The wearer drives a prosthetic finger by pushing a finger stump, 18.4 mm across and 19.2 high, against this part. It passes the push, up to 40 N either way, to the finger above.

It hangs on a fixed pin, 2.95 mm in diameter, between two cheeks 5.2 apart. From that pin, x toward the fingertip and z toward the finger's back, the top of the stump lies at z = −4.4. The part must swing 20° each way. The cheeks' recess is 14 wide. Its roof rises toward the fingertip at 20°, and passes 3.1 mm under the pin's axis, measured square to the roof. Between the cheeks, behind the pin, is a stop face at 162° from x, which runs from 3 to 4.5 mm from the pin's axis.

A moving bar, 4 thick, passes above. In a full fist its underside passes 3 mm from the pin's axis, above and ahead of it, and then falls forward at 39°.

Neighbouring fingers leave 22 mm of width. The part touches skin all day, so it must be smooth, light and washable. 100 a year, each for a different stump.

Every stump differs, so a mould is out. I sinter the ring in PA12, tough in thin walls, with its bore upright, so that the layers run round the ring and not across its pull. PA12 comes grainy and porous from sintering, so I have the ring vapour-smoothed, to be smooth on the skin and to wash clean. The pin's hole is reamed to 3 mm last, since neither sintering nor smoothing holds its 0.05 of play.

The bore is the stump's own 18.4 by 19.2. A wall of 1.6 makes it 21.6 across, inside the 22 that the neighbours leave. It is 9 mm wide to spread the 40 N, and the edges of both its ends are rounded by 0.5 for the skin.

On top stands a lug, 4.6 wide, 0.3 clear of each cheek. Its eye has a radius of 2.7, which keeps 1.2 of wall round the pin and still passes under the bar in a fist. A notch in the ring's front edge, 5.2 wide, clears the bar where it slopes down, by 0.3 even with the ring swung up by 20°. It goes through the wall and leaves 6.6 of the ring's width, so its edges lie in the bore, where the stump presses. A back that sloped with the bar, by its 39° and the swing's 20°, would leave a sharp edge of 59° there, so the notch's back is square to the bore. Its corners have a radius of 1, so that the rounding of 0.5 runs on all round the notch. A small spur behind the eye, 4.2 in radius, starts at 182° and meets the stop face after 20° of swing; the other way, the ring's top meets the recess.

The model, in CadQuery:

```python
"""Stump ring: sintered, vapour-smoothed, and its pin's hole reamed last."""

import math
import cadquery as cq

EYE = 2.7
GAP = 0.3  # beside a moving member
EYE_LEAD_IN = 0.2
BORE = 3  # diameter of the pin's hole
STUMP = (18.4, 19.2)
RING_WALL, RING_WIDTH, RING_EDGE = 1.6, 9, 0.5
RING_BACK, RING_DROP = -1.6, 2.8  # its rear edge and its top
LUG_WIDTH = 4.6  # between the cheeks, with a gap on each side
RING_SPUR = (4.2, 182, 200)  # radius, from, to: ends its swing
RING_NOTCH, NOTCH_CORNER = 5, 1  # the back of the notch in its front edge, under the bar; its corners' radius, round which the edges' rounding runs on


def polar(radius, angle, centre=(0, 0)):
    return centre[0] + radius * math.cos(math.radians(angle)), centre[1] + radius * math.sin(math.radians(angle))


across, high = STUMP

ring = (
    cq.Workplane("YZ", origin=(RING_BACK, 0, -RING_DROP - RING_WALL - high / 2))
    .slot2D(high + 2 * RING_WALL, across + 2 * RING_WALL, 90)
    .slot2D(high, across, 90)
    .extrude(RING_WIDTH)
)

# the notch comes before the rounding, which follows it from the arcs of the ring's ends
notch = (
    cq.Workplane("XY", origin=(RING_NOTCH, 0, -RING_WIDTH))
    .box(RING_WIDTH - RING_NOTCH, LUG_WIDTH + 2 * GAP, RING_WIDTH, centered=(False, True, False))
)
ring = ring.cut(notch)
ring = ring.edges("|Z").filter(lambda edge: abs(edge.Center().y) < LUG_WIDTH).fillet(NOTCH_CORNER)
ring = ring.faces("|X").edges("%CIRCLE").fillet(RING_EDGE)

foot, (radius, start, under) = -RING_DROP - RING_WALL / 2, RING_SPUR
eye = cq.Workplane("XZ").circle(EYE).extrude(LUG_WIDTH / 2, both=True)
spur = (
    cq.Workplane("XZ")
    .lineTo(*polar(radius, start))
    .threePointArc(polar(radius, (start + under) / 2), polar(radius, under))
    .close()
    .extrude(LUG_WIDTH / 2, both=True)
)
web = (
    cq.Workplane("XZ")
    .polyline([polar(radius, under), (0, 0), polar(EYE, 30), (RING_NOTCH - RING_EDGE - 0.1, foot), (RING_BACK + 0.6, foot)])
    .close()
    .extrude(LUG_WIDTH / 2, both=True)
)
part = ring.union(web).union(eye).union(spur)

part = part.cut(cq.Workplane("XZ").circle(BORE / 2).extrude(LUG_WIDTH, both=True))
part = (
    part.edges(cq.selectors.BoxSelector((-2, -LUG_WIDTH, -2), (2, LUG_WIDTH, 2), boundingbox=True))
    .edges("%CIRCLE")
    .chamfer(EYE_LEAD_IN)
)

result = part
```
